A small quadcopter holds its height with an air-pressure sensor, and gusts from its own propellers and stray light upset the reading. This part shields the sensor but must let slow pressure changes through. The sensor hangs under a circuit board, is up to 2.5 mm square and stands 0.8 to 1.0 mm proud. The board's underside is 2.3 mm above a flat plastic floor, on which the part is fixed before the board is laid over it. It must not lift the board. The yearly need is 200,000.

Air has to seep through while gusts and light are held back, which calls for open-cell foam in black. It is die-cut from self-adhesive sheet, so a worker only peels and sticks it.

The sensor's face is 1.3 to 1.5 mm above the floor. A 2 mm thickness is therefore squeezed by 0.5 to 0.7 mm and closes round the sensor at both ends of its height range. It is still 0.3 mm short of the board itself, so only the small sensor presses on it and the board stays down.

At 3.5 mm square it overlaps a 2.5 mm sensor by 0.5 mm a side, which allows for placing by hand. Corners of 0.6 mm radius are less likely to peel.

The model, in build123d:

```python
"""Barometer foam."""

from build123d import *

BARO_FOAM = (3.5, 3.5, 2)


def pad(width, length, thickness):
    with BuildPart() as part:
        with BuildSketch():
            RectangleRounded(width, length, 0.6)
        extrude(amount=thickness)
    return part.part


result = pad(*BARO_FOAM)
```
